The shin of a 5.6 kg soccer robot has a plate on each side of its servos, joining knee to ankle. This is that plate, and 20 are needed a year.

- Knee and ankle axes are 200 mm apart. The knee axis is the datum, with y up the leg.
- At each axis the plate lies on a servo horn or idler: 28 mm across, with M2.5 threads on a 22 mm circle (eight in a horn, four in an idler) and a 12 mm boss 2 mm high.
- Two cross webs join the plates. Their M2.5 threads are at x = ±12.5 mm, y = -50, -80 and -110 mm.
- A servo can put 10 N m into one plate, in its plane. Falls add knocks.
- Servo leads are tied to the front edge at two heights.
- One pattern must serve both sides and both legs.

A leg plate swings at every step, so I want little mass with the metal at the edges. I laser-cut a truss from 2.28 mm 7075-T6, just thicker than the 2 mm boss, and anodise it.

It is 41 mm wide with 4.5 mm rails. Their centres are 36.5 mm apart, so 10 N m puts 10,000 / 36.5 = 274 N in each, or 27 MPa. That leaves most of the alloy's strength for falls. Five cross-braced bays of 30 mm fill the middle, with 2.6 mm diagonals and 1 mm corner radii. A cable tie goes round the front rail through any bay.

The bays' borders fall at the webs' screw heights, and each of the six holes has a 6.8 mm round pad. Both ends are 18 mm in radius and have all eight horn holes, although an idler uses four. The outline is symmetrical, so the plate fits either side.

CAD program (CadQuery, mm):

```python
"""Shin truss."""

from math import atan2, cos, degrees, hypot, radians, sin
import cadquery as cq

SHIN = 200
PLATE = 2.28
CLEAR = {2: 2.2, 2.5: 2.7, 3: 3.4, 4: 4.5}
PILOT_PLAY = 0.3              # of a plate's centre hole on a horn or idler
LEG_CIRCLE, LEG_THREAD, LEG_PILOT = 22, 2.5, 12       # MX-106 faces
TRUSS_W, RAIL, STRUT, NODE, TRUSS_R = 41, 4.5, 2.6, 6.5, 1
TRUSS_END_R = 18
BAY = 30
SHIN_START, SHIN_BAYS, SHIN_WEB = 20, 5, 1
SHIN_BOX, PAD_R = 12.5, 3.4   # the shin's two webs stand so far from its middle; the metal round a screw in the lattice
WEB_TAPS = 3
RUNGS = [BAY * (k - (WEB_TAPS - 1) / 2) for k in range(WEB_TAPS)]


def turned(point, angle):
    """A point of a sketch, turned about the origin."""
    a = radians(angle)
    return point[0] * cos(a) - point[1] * sin(a), point[0] * sin(a) + point[1] * cos(a)


def horn_bolts(circle, count=4):
    """A leg's horn takes a screw in all of its eight holes; idlers and the lighter joints take one in every other."""
    return [turned((circle / 2, 0), 45 + 360 * k / count) for k in range(count)]


def truss_bay(width, length, strut=STRUT, node=NODE):
    """The four openings of one cross-braced bay."""
    bay = cq.Workplane("XY").rect(width, length).extrude(PLATE)
    for lean in (-1, 1):
        brace = cq.Workplane("XY").rect(2 * hypot(width, length), strut).extrude(PLATE)
        bay = bay.cut(brace.rotate((0, 0, 0), (0, 0, 1), lean * degrees(atan2(length, width))))
    bay = bay.cut(cq.Workplane("XY").rect(node, node).extrude(PLATE))
    return bay.edges("|Z").filter(lambda e: hypot(e.Center().x, e.Center().y) > node).fillet(TRUSS_R)


def nodes(start, bays):
    """The middles of a truss's bays, down from its upper axis."""
    return [start + BAY * (k + 0.5) for k in range(bays)]


SHIN_NODES = [(0, -s) for s in nodes(SHIN_START, SHIN_BAYS)]
SHIN_BOX_Z = -SHIN_START - SHIN_WEB * BAY + RUNGS[0]
SHIN_WEB_BOLTS = [(x, SHIN_BOX_Z + y) for x in (-SHIN_BOX, SHIN_BOX) for y in RUNGS]

half = TRUSS_W / 2
axes = [(0, 0), (0, -SHIN)]
screws = [(x + bx, y + by) for x, y in axes for bx, by in horn_bolts(LEG_CIRCLE, 8)]

part = (
    cq.Workplane("XY")
    .moveTo(-TRUSS_END_R, 0)
    .lineTo(-half, -20)
    .lineTo(-half, 20 - SHIN)
    .lineTo(-TRUSS_END_R, -SHIN)
    .threePointArc((0, -SHIN - TRUSS_END_R), (TRUSS_END_R, -SHIN))
    .lineTo(half, 20 - SHIN)
    .lineTo(half, -20)
    .lineTo(TRUSS_END_R, 0)
    .threePointArc((0, TRUSS_END_R), (-TRUSS_END_R, 0))
    .close()
    .extrude(PLATE)
)

bay = truss_bay(TRUSS_W - 2 * RAIL, BAY - STRUT)
for x, y in SHIN_NODES:
    part = part.cut(bay.translate((x, y, 0)))

pads = cq.Workplane("XY").pushPoints(SHIN_WEB_BOLTS).circle(PAD_R).extrude(PLATE)
pilots = cq.Workplane("XY").pushPoints(axes).circle((LEG_PILOT + PILOT_PLAY) / 2).extrude(PLATE)
horn_holes = cq.Workplane("XY").pushPoints(screws).circle(CLEAR[LEG_THREAD] / 2).extrude(PLATE)
web_holes = cq.Workplane("XY").pushPoints(SHIN_WEB_BOLTS).circle(CLEAR[2.5] / 2).extrude(PLATE)

result = part.union(pads).cut(pilots).cut(horn_holes).cut(web_holes)
```
